Inside an FC receptacle, a loose ceramic sleeve aligns two 2.5 mm ferrules. One tube already holds its front part; this piece covers the rest and shuts the sleeve in for good.

Distances run from the front tube's rear face, which this piece stands against, towards the plug.

- Body bore: 6.000 to 6.012 mm up to 2.3 mm, widening to 6.1 mm at 2.5 mm and on to the mouth at 6.2 mm.
- The plug's body stops at 2.5 mm. Beyond that it leaves 4.5 mm across around its ferrule.
- Sleeve: 3.2 mm outside, ending at 4.5 mm; allow 0.2 mm more endwise and about 0.2 mm on diameter.
- During assembly the sleeve already stands in place and may lean, its end up to 0.25 mm off the axis.
- The front tube may push back with 50 N; ferrule friction adds 6 N.
- Clean, dry, -10 to 60 °C, in a brass body.
- Quantity: 3,000 a year.

With no room for a thread or screw, the piece holds by a press fit. Brass C360 matches the body, so temperature does not loosen it. It is turned in two chuckings and nickel plated.

The foot is 2.5 mm long, so its back forms the plug's stop. At 6.021 to 6.030 mm it is 0.009 to 0.030 mm tight. I estimate 120 N of grip at the loosest, to be tested; at the tightest the foot comes close to yield. A 0.3 mm taper from 5.7 mm starts it straight.

A leaning sleeve's edge can stand 1.6 + 0.25 = 1.85 mm from the axis, which would catch on the 3.4 mm bore. The foot therefore opens into a 4.7 mm funnel, 1.5 mm deep with a drill-point cone. It also thins the foot's wall, which lets it give when pressed.

The tube is 4.4 mm outside and ends at 5.2 mm. Its 0.5 mm lip starts at 4.7 mm and leaves a 2.8 mm mouth, which passes the ferrule but not the sleeve.

The part in FreeCAD (millimetres):

```python
"""Sleeve holder.

The nose is the front tube, and the collar the body's front end. The seat, at the collar's root, is
the face with which the body rests on the instrument.
"""

from math import radians, tan
import FreeCAD as App
import Part
from FreeCAD import Vector

SLEEVE_L = 11.4  # stock length
SLEEVE_FLOAT = 0.2  # at each end
COLLAR_L = 2.4
WALL_T = 1.2  # the collar's front wall, which stops the nose and has its keyway
REAMED_D = 6
TUBE_D, MOUTH_D = 4.4, 2.8
TIP_CHAMFER, MOUTH_CHAMFER = 0.3, 0.25
NOSE_OUT, NOSE_LIP = 3.7, 0.8
KEY_D = 5.7
TUBE_BORE = 3.4
HOLDER_LIP = 0.5
NOSE_FOOT_L = 3
HOLDER_FOOT_D = REAMED_D + 0.03  # pressed in
FUNNEL_D, FUNNEL_L = 4.7, 1.5  # leads the holder over the sleeve, and lets its foot give when pressed
DRILL_POINT = 118  # the funnel's cone
LEAD_D, LEAD_L = KEY_D, 0.3  # lead-in of either foot
TIP = COLLAR_L + NOSE_OUT  # from the seat
BUTT = NOSE_FOOT_L + WALL_T - COLLAR_L  # the feet meet so far behind the seat
PLANE = SLEEVE_L / 2 + SLEEVE_FLOAT + NOSE_LIP - TIP  # the optical plane lies so far behind the seat
FC_FLOOR = 3.7
BARREL_FLOOR = PLANE + FC_FLOOR
HOLDER_L, HOLDER_FOOT_L = PLANE + SLEEVE_L / 2 + SLEEVE_FLOAT + HOLDER_LIP - BUTT, BARREL_FLOOR - BUTT


def section(*points):
    """Half a section through the axis, from (diameter, z) corners."""
    corners = [Vector(d / 2, 0, z) for d, z in points]
    return Part.Face(Part.makePolygon(corners + corners[:1]))


def tube(length, lip, *foot):
    """A sleeve tube: the foot's end at z = 0, the lipped mouth at z = length; foot gives the corners of its outline."""
    return section(*foot, (TUBE_D, length - TIP_CHAMFER), (TUBE_D - 2 * TIP_CHAMFER, length),
                   (MOUTH_D + 2 * MOUTH_CHAMFER, length), (MOUTH_D, length - MOUTH_CHAMFER),
                   (MOUTH_D, length - lip), (TUBE_BORE, length - lip)).revolve(Vector(0, 0, 0), Vector(0, 0, 1), 360)


cone = (FUNNEL_D - TUBE_BORE) / 2 / tan(radians(DRILL_POINT / 2))

result = tube(HOLDER_L, HOLDER_LIP, (TUBE_BORE, FUNNEL_L + cone), (FUNNEL_D, FUNNEL_L), (FUNNEL_D, 0),
              (LEAD_D, 0), (HOLDER_FOOT_D, LEAD_L), (HOLDER_FOOT_D, HOLDER_FOOT_L), (TUBE_D, HOLDER_FOOT_L))
Part.show(result)
```
